Background: in a linear slide, one block takes all the thrust of the ball screw and passes it to an aluminium body.
Requirements, with z from the body's underside:
- Screw axis z 33; thrust 1,040 N both ways, and a rare overrun knock of 5.5 kN toward the motor.
- Bearings: two, 12 x 28 x 8, side by side, their outer rings clamped by a cap with four M4 on a 37 circle. The cap is on the side away from the motor; its spigot, 2 long, presses on the rings, and its flange stands 0.8 off the block.
- A shaft seal, 24 outside and 3 wide, on the motor side.
- Body: two ledges at z 15, up to 26 from the middle, with a trough 34 wide between them whose floor is at z 5.
- Fixing: four M4 from below, 12 apart along and 42 across; two 4 mm dowels midway, 42 apart, standing out 4.5.
- Room: 24 along the screw, and below z 65.
- Warms by about 30 K. 1,200 a year.

Both bearings must stay tight when warm. An aluminium bore would open about 0.01 mm more than the rings over 30 K, so the block is C45, milled from flat bar and blackened.

It is 21.2 long: a 4 mm wall on the motor side, then a 28.01 seat for both bearings and 1.2 mm of the cap's spigot. The wall's 24 mm bore holds the seal and leaves a 2 mm shoulder for the outer ring. Bearing seat, seal seat and cap face are cut in one set-up.

The feet stand on the ledges at z 15. Only 4 mm would remain under the bearings there, so a tongue 33 wide reaches down into the trough to z 6.5 and makes it 12.5.

One dowel hole is a slot lying across the screw. It allows for spacing error, yet both dowels take thrust, 520 N each. The thrust acts 18 mm above the feet, which pulls about 520 N on each of the two most loaded M4 screws. The 5.5 kN knock raises that to about 2.8 kN.

The part in FreeCAD (millimetres):

```python
"""Fixed support."""

import math
import FreeCAD as App
import Part
from FreeCAD import Vector

AXIS_Z = 33  # height of the screw
BREAK = 0.5  # lead-in chamfer of bores and spigots
PITCH = {3: 0.5, 4: 0.7, 5: 0.8, 6: 1, 12: 1}  # metric threads
DOWEL_FREE = 4.02
DOWEL_OUT = 4.5  # a dowel stands this far out of the base
REAM_STOCK, DOWEL_LEAD = 0.2, 0.3
DOWEL_SLOT = 0.4  # one of the two dowels sits in a slot, this much longer than wide
POCKET_Z = 15
FIXED_L = 21.2
FIXED_W = 50
FIXED_TOP = 53
FIXED_CORNER = 3
TONGUE_W, TONGUE_Z = 33, 6.5  # it reaches down into the trough
BEARING_SEAT = 28.01
FIXED_WALL = 4
SEAL_D = 24
FOOT_Y = 21
FOOT_PITCH = 12
FOOT_TAP = 11
FEET = [(FIXED_L / 2 + end * FOOT_PITCH / 2, side * FOOT_Y) for end in (-1, 1) for side in (-1, 1)]
FOOT_DOWELS = [(FIXED_L / 2, side * FOOT_Y) for side in (-1, 1)]
CAP_PCD = 37
CAP_TAP = 9

FORWARD, BACK, UP = Vector(1, 0, 0), Vector(-1, 0, 0), Vector(0, 0, 1)


def polar(diameter, angles):
    return [(diameter / 2 * math.cos(math.radians(a)), diameter / 2 * math.sin(math.radians(a))) for a in angles]


DIAGONALS = (45, 135, 225, 315)
CAP_SCREWS = polar(CAP_PCD, DIAGONALS)


def both(half):
    """Corners (y, z) on the +y side, followed by their mirror images."""
    return [*half, *[(-y, z) for y, z in reversed(half)]]


def drilled_depth(d, depth):
    """Full depth of the tap drill under a blind thread."""
    return depth + 3 * PITCH[d]


def tapped(d, depth, point, way):
    """Cutters of a blind thread that runs from point along way."""
    return [
        Part.makeCylinder(d / 2, depth, point, way),
        Part.makeCylinder((d - PITCH[d]) / 2, drilled_depth(d, depth), point, way),
    ]


def countersink(radius, point, way):
    """A 90 degree cone, down to its tip."""
    return Part.makeCone(radius, 0, radius, point, way)


def slot(length, d, depth, point):
    """An upright slot along y, length between the centres of its ends."""
    r, h = d / 2, length / 2
    a, b = point + Vector(r, -h, 0), point + Vector(r, h, 0)
    c, e = point + Vector(-r, h, 0), point + Vector(-r, -h, 0)
    wire = Part.Wire([
        Part.LineSegment(a, b).toShape(),
        Part.Arc(b, point + Vector(0, h + r, 0), c).toShape(),
        Part.LineSegment(c, e).toShape(),
        Part.Arc(e, point + Vector(0, -h - r, 0), a).toShape(),
    ])
    return Part.Face(wire).extrude(Vector(0, 0, depth))


def dowel_hole(d, depth, point, room=1, longer=0):
    """Cutters of a reamed blind hole with its lead-in, and chip room beyond."""
    if longer:
        bore = slot(longer, d, depth, point)
    else:
        bore = Part.makeCylinder(d / 2, depth, point, UP)
    return [
        bore,
        countersink(d / 2 + DOWEL_LEAD, point, UP),
        Part.makeCylinder(round(d - REAM_STOCK, 1) / 2, depth + room, point, UP),
    ]


def seat(d, depth, point, way):
    """Cutters of a bore with its lead-in."""
    return [Part.makeCylinder(d / 2, depth, point, way), countersink(d / 2 + BREAK, point, way)]


def fixed_section():
    corners = both([
        (TONGUE_W / 2, TONGUE_Z),
        (TONGUE_W / 2, POCKET_Z),  # its feet
        (FIXED_W / 2, POCKET_Z),
        (FIXED_W / 2, FIXED_TOP),
    ])
    points = [Vector(0, y, z) for y, z in corners]
    return Part.Face(Part.makePolygon(points + points[:1]))


support = fixed_section().extrude(Vector(FIXED_L, 0, 0))
top_corners = [
    e for e in support.Edges
    if e.CenterOfMass.z > FIXED_TOP - 0.01 and abs(e.CenterOfMass.y) > FIXED_W / 2 - 0.01
]
support = support.makeFillet(FIXED_CORNER, top_corners)

cutters = []
# two bearings 7001 against the front wall
cutters += seat(BEARING_SEAT, FIXED_L - FIXED_WALL, Vector(FIXED_L, 0, AXIS_Z), BACK)
cutters += seat(SEAL_D, FIXED_L, Vector(0, 0, AXIS_Z), FORWARD)
for y, z in CAP_SCREWS:
    cutters += tapped(4, CAP_TAP, Vector(FIXED_L, y, AXIS_Z + z), BACK)
for x, y in FEET:
    cutters += tapped(4, FOOT_TAP, Vector(x, y, POCKET_Z), UP)
# the slot lies across the screw, so both dowels take thrust
for (x, y), longer in zip(FOOT_DOWELS, (DOWEL_SLOT, 0)):
    cutters += dowel_hole(DOWEL_FREE, DOWEL_OUT + 1, Vector(x, y, POCKET_Z), longer=longer)

for cutter in cutters:
    support = support.cut(cutter)

result = support
Part.show(result)
```
